This jaw carries the customer's finger on an air gripper and swings 90 degrees. We need 16,000 a year, the same part left and right.

Datum: pivot axis, with Z to the fingertip when closed and X outwards. The pivot is a 2 mm hardened dowel between cheeks 3 mm apart. The other jaw's pivot is at X −12. A 2 mm drive pin, parallel to the pivot, moves straight along X −3.5, from Z −3.8 to +3.5, and must turn the jaw. The cover's slot is 3.2 mm wide and reaches 6.6 mm from the axis along Z, and 6 mm along X; the cover's corner between them is rounded, and stays within 6.6 mm of the axis too.

Fingers have a 6.5 mm land, two M2.5 screws 8 mm apart and a 2 mm dowel midway. They fit on the inner or the outer face. Keep within 24 mm of the axis.

At rest the jaw takes 30 N, and 0.8 N m about any axis.

A thin hub, a wide pad and channels on two faces would mean much milling at 16,000 a year. The jaw is therefore metal injection moulded in 420 stainless. Slot, bore and threads are cut while it is soft; then it is hardened and the hub's faces are ground.

The hub is 2.92 mm thick, for 0.08 mm of play between the cheeks. Its 5.8 mm radius leaves 0.4 mm to the other jaw's hub. A radial slot, 2.03 mm wide and open at the rim, takes the drive pin. The pin works at up to 5.2 mm from the pivot, still inside the rim.

The 4 mm thick shank widens to an 8.4 mm pad from Z 7.5, beyond the cover. Bent sideways by 0.8 N m, the neck sees 800 / (4 x 2.92² / 6) = 141 MPa.

Lips 0.45 mm high on both faces form 6.55 mm channels for the finger's land. Threads and dowel hole go right through, so either face can be used.

CAD program (CadQuery, mm):

```python
"""Jaw. The finished jaw; with stock on the hub's faces, in the slot and in the holes, its moulded blank."""

from math import sqrt
import cadquery as cq

EDGE = 0.2  # edge break
METAL_PLAY = 0.08  # of the hub between the cheeks, whose hard anodising takes 0.025 of it
M2_5 = (2.5, 0.45)
PIN_D = 2
PIN_RUN_D = PIN_D + 0.03  # the jaw's bore and slot, which run on the pins
LEVER = 3.5  # from a pivot to the path of its drive pin
SWING = 90
GUIDE_W = 3  # the slot between the cheeks guides the hubs
HUB_R, HUB_T, HUB_EDGE_R = 5.8, GUIDE_W - METAL_PLAY, 0.2
SHANK_T = 4  # between the two finger faces
PAD_W, PAD_FROM, PAD_TO, PAD_CHAMFER = 8.4, 7.5, 21.4, 0.3
CHANNEL_W, LIP_H = 6.55, 0.45  # locates a finger's land of 6.5 -0.03
FINGER_Z, FINGER_PITCH, FINGER_PIN_D = 15, 8, 2  # two M2.5 threads and a 2 H8 hole between them
FINGER_SINK_D, FINGER_PIN_SINK_D = 2.7, 2.2
NECK_FILLET, INNER_FILLET, OUTER_FILLET = 1.5, 1.8, 1
SLOT_FROM, SLOT_ANGLE = LEVER - 0.1, 180 + SWING / 2


def jaw_side():
    """The jaw seen along its pivot: the hub, blended into the shank."""
    side = (
        cq.Sketch()
        .circle(HUB_R)
        .push([(SHANK_T / 2, PAD_TO / 2)])
        .rect(SHANK_T, PAD_TO)
        .reset()
        .clean()
    )
    for x, radius in ((0, INNER_FILLET), (SHANK_T, OUTER_FILLET)):
        corner = cq.selectors.NearestToPointSelector((x, sqrt(HUB_R**2 - x**2), 0))
        side = side.vertices(corner).fillet(radius).reset()
    return side


def jaw_face(hub_t):
    """The jaw seen along its finger screws: the thin hub widens into the pad."""
    right = [
        (hub_t / 2, -2 * HUB_R),
        (hub_t / 2, PAD_FROM),
        (PAD_W / 2 - PAD_CHAMFER, PAD_FROM),
        (PAD_W / 2, PAD_FROM + PAD_CHAMFER),
        (PAD_W / 2, PAD_TO - PAD_CHAMFER),
        (PAD_W / 2 - PAD_CHAMFER, PAD_TO),
    ]
    left = [(-x, y) for x, y in reversed(right)]
    neck = cq.selectors.BoxSelector((-hub_t, PAD_FROM - 0.1, -1), (hub_t, PAD_FROM + 0.1, 1))
    return cq.Sketch().polygon(right + left + right[:1]).vertices(neck).fillet(NECK_FILLET).reset()


face_stock = 0
slot_stock = 0
hole_stock = 0

hub_t, bore = HUB_T + 2 * face_stock, PIN_RUN_D - 2 * hole_stock
screw_hole = M2_5[0] - (M2_5[1] + 2 * hole_stock if hole_stock else 0)
finger_faces = [
    cq.Plane(origin=(x, 0, FINGER_Z), xDir=(0, 0, 1), normal=(way, 0, 0)) for x, way in ((0, -1), (SHANK_T, 1))
]

jaw = (
    cq.Workplane("XZ")
    .placeSketch(jaw_side())
    .extrude(PAD_W, both=True)
    .intersect(cq.Workplane("YZ").placeSketch(jaw_face(hub_t)).extrude(2 * HUB_R, both=True))
)
jaw = (
    jaw.edges()
    .filter(lambda e: e.geomType() == "CIRCLE" and abs(e.radius() - HUB_R) < 1e-3)
    .fillet(HUB_EDGE_R)
)

# A lip stands along each edge of both finger faces
lips = (
    cq.Workplane("YZ", origin=(-LIP_H, 0, 0))
    .placeSketch(jaw_face(hub_t).rect(CHANNEL_W, 2 * PAD_TO, mode="s"))
    .extrude(SHANK_T + 2 * LIP_H)
)
jaw = jaw.union(lips)

for plane in finger_faces:
    jaw = (
        jaw.copyWorkplane(cq.Workplane(plane))
        .pushPoints([(0, 0)])
        .cskHole(FINGER_PIN_D - 2 * hole_stock, FINGER_PIN_SINK_D, 90, SHANK_T)
    )
    jaw = (
        jaw.copyWorkplane(cq.Workplane(plane))
        .pushPoints([(-FINGER_PITCH / 2, 0), (FINGER_PITCH / 2, 0)])
        .cskHole(screw_hole, FINGER_SINK_D, 90, SHANK_T)
    )

for name, y in (("XZ", -hub_t / 2), ("ZX", hub_t / 2)):
    jaw = (
        jaw.copyWorkplane(cq.Workplane(name, origin=(0, y, 0)))
        .pushPoints([(0, 0)])
        .cskHole(bore, PIN_RUN_D + 2 * (EDGE + face_stock), 90, hub_t)
    )

# The drive pin's slot is radial, and open at the rim
slot_w = PIN_RUN_D - 2 * slot_stock
slot = (
    cq.Workplane("XZ")
    .polarArray(SLOT_FROM + HUB_R / 2, SLOT_ANGLE, 360, 1)
    .slot2D(HUB_R + slot_w, slot_w)
    .extrude(hub_t, both=True)
)

result = jaw.cut(slot)
```
